This part closes the front of a 30 mm planetary gearhead, carries its output shaft and bolts it to a machine. Distances are from the mounting face.

- Bracket: 20 mm opening; four M3 screws at 0, 90, 180 and 270 degrees on a 24.5 mm circle, entering 3.5 mm.
- Two ball bearings, 15 mm outside and 5 wide. Their outer rings rest against faces 2.16 and 3.04 mm behind.
- Ring gear: front face 5.8 mm behind, register bore 22.4 mm and 2.3 deep. A carrier turns 8.4 mm behind.
- Four M2 screws at 45 degrees to the M3s on a 26 mm circle clamp the stack. Their 3.8 mm heads seat 3.3 mm behind.
- A 2 mm dowel at 22.5 degrees on that circle stands 1.8 mm into the rear.
- Load: 150 N across, 9.25 mm ahead, and 150 N rearward.
- 4,000 a year.

Notches, pockets and a boss on one small disc would be slow to mill 4,000 times a year, so I die-cast it in zinc, with draft. The bearing seats, rear spigot and rear face are then turned in one holding, which keeps the shaft true to the gears.

The seats are 15.02 mm, for retaining compound, on either side of a 0.88 mm shoulder with a 13.2 mm bore. A rearward 150 N presses on that shoulder at about 4 MPa. The 18.5 mm boss carries the front bearing forward into the bracket's opening, nearer the belt. The spigot is 22.38 mm and ends 8.0 mm behind the mounting face, 0.4 mm short of the carrier.

Open notches 4.6 mm wide sink the screw heads 2 mm below the face. Seven pockets, 3.6 mm deep, core out the rim from behind; the dowel hole takes the eighth place. The ejector pads are sunk 0.15 mm, so their marks can't hold the flange off the bracket. The M3 threads are 4 mm deep.

CAD program (CadQuery, mm):

```python
"""Front flange."""

import math
import cadquery as cq

GEAR_D = 30
FLANGE_L = 5.8
SEAM = 0.15
LEAD_IN = 0.3
EDGE = 0.4
DRAFT = 1  # degrees
BOND = 0.02
PILOT_PLAY = 0.02
SPIGOT_D = 22.4  # the ring gear's register bore
LIP_D = SPIGOT_D - PILOT_PLAY
FLANGE_SPIGOT_L = 2.2
TIES, TIE_CIRCLE, TIE_ANGLE = 4, 26, 45
M2_CLEAR = 2.2
DOWEL_ANGLE = 22.5
DOWEL_HOLE_L, DOWEL_MOUTH = 2.6, 2.4
MOUNTS, MOUNT_CIRCLE, M3, M3_PITCH, MOUNT_THREAD, MOUNT_DRILL = 4, 24.5, 3, 0.5, 4, 4.9
BOSS_D, BOSS_L = 18.5, 2.8
RECESS_W, RECESS_DEPTH = 0.6, 0.15
RIM_R = 0.7
NOTCH_W, NOTCH_DEPTH = 4.6, 3.3
MARKS, MARK_D, MARK_CIRCLE, MARK_DEPTH = 8, 2.8, 23.8, 0.15  # ejector pads
POCKET_CIRCLE, POCKET_W, POCKET_L, POCKET_DEPTH = 25.4, 2.2, 3.6, 3.6  # cores out the rim
CORE_DRAFT = 2  # degrees
OUT_BEARING = (6, 15, 5)  # 696, shielded, clearance C3: bore, outside, width
OUT_SEAT_D, SHOULDER_D = OUT_BEARING[1] + BOND, 13.2
RING_OFFSET = 0.04  # the shoulder holds each outer ring this far outward of its inner ring, which takes up the pair's play, back to back
X_HUB = -FLANGE_L - FLANGE_SPIGOT_L
OUT_SEAT_L = OUT_BEARING[2] - RING_OFFSET


def polar(radius, angle):
    return radius * math.cos(math.radians(angle)), radius * math.sin(math.radians(angle))


def lean(depth):
    """How far a drafted wall leans over this depth."""
    return depth * math.tan(math.radians(DRAFT))


def rim(*circles):
    """Picks the edges that lie on circles about the axis, each given as (diameter, height z)."""
    return lambda e: e.geomType() == "CIRCLE" and any(
        abs(2 * e.radius() - d) < 0.005 and (e.Center() - cq.Vector(0, 0, z)).Length < 0.005
        for d, z in circles
    )


def tapped_holes(places, d, pitch, thread, drilled):
    """The room of blind, flat-bottomed tapped holes below z = 0."""
    return places.circle(d / 2).extrude(-thread).union(places.circle((d - pitch) / 2).extrude(-drilled))


seat_d, seat_l = OUT_SEAT_D, OUT_SEAT_L
face_d = GEAR_D - 2 * lean(FLANGE_L)
boss_top_d = BOSS_D - 2 * lean(BOSS_L + RECESS_DEPTH)

# Disc, boss, rear spigot and bores. Origin: the mounting face; z points forward.
flange = (
    cq.Workplane("XZ")
    .polyline([
        (seat_d / 2, X_HUB),
        (LIP_D / 2, X_HUB),
        (LIP_D / 2, -FLANGE_L),
        (GEAR_D / 2, -FLANGE_L),
        (face_d / 2, 0),
        (BOSS_D / 2 + RECESS_W, 0),
        (BOSS_D / 2 + RECESS_W, -RECESS_DEPTH),
        (BOSS_D / 2, -RECESS_DEPTH),
        (boss_top_d / 2, BOSS_L),
        (seat_d / 2, BOSS_L),
        (seat_d / 2, BOSS_L - seat_l),
        (SHOULDER_D / 2, BOSS_L - seat_l),
        (SHOULDER_D / 2, X_HUB + seat_l),
        (seat_d / 2, X_HUB + seat_l),
    ])
    .close()
    .revolve(360, (0, 0), (0, 1))
)
flange = flange.edges().filter(rim((face_d, 0))).fillet(RIM_R)
flange = flange.edges().filter(rim((boss_top_d, BOSS_L))).chamfer(EDGE)
flange = flange.edges().filter(rim((BOSS_D, -RECESS_DEPTH))).fillet(EDGE)
flange = flange.edges().filter(rim((seat_d, BOSS_L), (seat_d, X_HUB), (LIP_D, X_HUB))).chamfer(LEAD_IN)
flange = flange.edges().filter(rim((GEAR_D, -FLANGE_L))).chamfer(SEAM)

notches = (
    cq.Workplane("XY")
    .polarArray((TIE_CIRCLE + NOTCH_W) / 2, TIE_ANGLE, 360, TIES)
    .slot2D(2 * NOTCH_W, NOTCH_W)
    .extrude(-NOTCH_DEPTH, taper=CORE_DRAFT)
)
marks = (
    cq.Workplane("XY")
    .polarArray(MARK_CIRCLE / 2, 180 / MARKS, 360, MARKS)
    .circle(MARK_D / 2)
    .extrude(-MARK_DEPTH)
)
# the dowel hole takes the place of one pocket
pockets = (
    cq.Workplane("XY", origin=(0, 0, -FLANGE_L))
    .polarArray(POCKET_CIRCLE / 2, DOWEL_ANGLE + 360 / MARKS, 360 / MARKS, MARKS - 1, fill=False)
    .slot2D(POCKET_L, POCKET_W, 90)
    .extrude(POCKET_DEPTH, taper=CORE_DRAFT)
)
dowel_hole = cq.Workplane(
    obj=cq.Solid.makeCone(
        DOWEL_MOUTH / 2,
        M2_CLEAR / 2,
        DOWEL_HOLE_L,
        pnt=cq.Vector(*polar(TIE_CIRCLE / 2, DOWEL_ANGLE), -FLANGE_L),
    )
)
tie_holes = (
    cq.Workplane("XY")
    .polarArray(TIE_CIRCLE / 2, TIE_ANGLE, 360, TIES)
    .circle(M2_CLEAR / 2)
    .extrude(X_HUB)
)
mount_holes = tapped_holes(
    cq.Workplane("XY").polarArray(MOUNT_CIRCLE / 2, 0, 360, MOUNTS),
    M3, M3_PITCH, MOUNT_THREAD, MOUNT_DRILL,
)

result = (
    flange.cut(notches)
    .cut(marks)
    .cut(pockets)
    .cut(dowel_hole)
    .cut(tie_holes)
    .cut(mount_holes)
)
```
